Both ends of a clear storage tube, 23 mm outside with a 0.6 mm wall, need a lid that pulls off by hand at 10 to 60 N and keeps the tube from rolling on a bench. The tube's end face is the datum: a label starts 32 mm along the tube, and a drawer slot, 35 mm square, leaves 12.5 mm beyond the end. The contents weigh about 80 g and may slide against the lid, and use is frequent. At two per tube, the need is 10,000 a year.

One soft moulding does both jobs: a round neck grips the tube, and a 29 mm square foot stands 3 mm proud of it to stop rolling. The neck's bore is 23.1 mm, so it only guides. The grip comes from a round bead, 2 mm wide and 22.4 mm inside, stretched 0.6 mm over the tube 10 mm from its end. I expect about 18 N, but estimates run from 9 to 32 N, so it must be tested.

The neck covers 15.5 mm of tube, and the floor adds 1.5 mm beyond it. The foot is hollow to an even 1.5 mm wall; beside the bead the neck has 1.15 mm.

TPE of 85 Shore A also suits the moulding. The hollow foot is wider than the neck, so the neck must stretch off the core: 99 mm round the core's foot against 70 mm round the bead, 40%. Two slides open first to leave the neck free to swell.

CAD program (CadQuery, mm):

```python
"""Storage cap, standing on its foot: z = 0 is the underside, and the tube's end face rests on the floor at z = 1.5, with the tube running up from there."""

import math

import cadquery as cq

STORE_D = 23
FOOT_W, FOOT_CORNER_R, FOOT_EDGE_R = 29, 4.5, 2
NECK_H, NECK_WALL, NECK_LIP_R = 17, 1.5, 0.5
FLARE_H, FLARE_R, FLARE_ANGLE = 11.5, 4.5, 70
NECK_PLAY, NECK_GRIP, BEAD_W = 0.1, 0.6, 2  # the bore clears the tube, and its bead is stretched over it


def storage_cap_form(inset):
    """The storage cap's solid form, inset from its outside: a round neck that flares into a square foot."""
    neck = (STORE_D - NECK_GRIP) / 2 + NECK_WALL - inset
    flare_r = FLARE_R + inset
    angle = math.radians(FLARE_ANGLE)

    def flare(a):
        return (neck + flare_r * (1 - math.cos(a)), FLARE_H - flare_r * math.sin(a))

    flare_end = flare(angle)
    shoulder = (
        flare_end[0] + FOOT_W / 4 * math.sin(angle),
        flare_end[1] - FOOT_W / 4 * math.cos(angle),
    )
    foot = (
        cq.Workplane("XY")
        .box(FOOT_W - 2 * inset, FOOT_W - 2 * inset, NECK_H, centered=(True, True, False))
        .edges("|Z")
        .fillet(FOOT_CORNER_R - inset)
    )
    return (
        cq.Workplane("XZ")
        .moveTo(0, inset)
        .lineTo(shoulder[0], inset)
        .lineTo(*shoulder)
        .lineTo(*flare_end)
        .threePointArc(flare(angle / 2), (neck, FLARE_H))
        .lineTo(neck, NECK_H)
        .lineTo(0, NECK_H)
        .close()
        .revolve(360, (0, 0, 0), (0, 1, 0))
        .intersect(foot)
        # the creases between flare and foot, and the rim of the underside
        .edges("%BSPLINE or %HYPERBOLA or <Z")
        .fillet(FOOT_EDGE_R - inset)
    )


bore = (STORE_D + NECK_PLAY) / 2
tube = cq.Workplane("XY", origin=(0, 0, FOOT_EDGE_R)).circle(bore).extrude(NECK_H - FOOT_EDGE_R)

# The neck guides the tube, and a shallow round bead at its root grips it
bead = (
    cq.Workplane("XZ")
    .moveTo(bore, FLARE_H - BEAD_W / 2)
    .threePointArc((bore - (NECK_PLAY + NECK_GRIP) / 2, FLARE_H), (bore, FLARE_H + BEAD_W / 2))
    .close()
    .revolve(360, (0, 0, 0), (0, 1, 0))
)

cap = (
    storage_cap_form(0)
    .cut(storage_cap_form(NECK_WALL))  # the foot is hollow to an even wall
    .cut(tube)
    .union(bead)
    .faces(">Z")
    .edges()
    .fillet(NECK_LIP_R)
)

result = cap
```
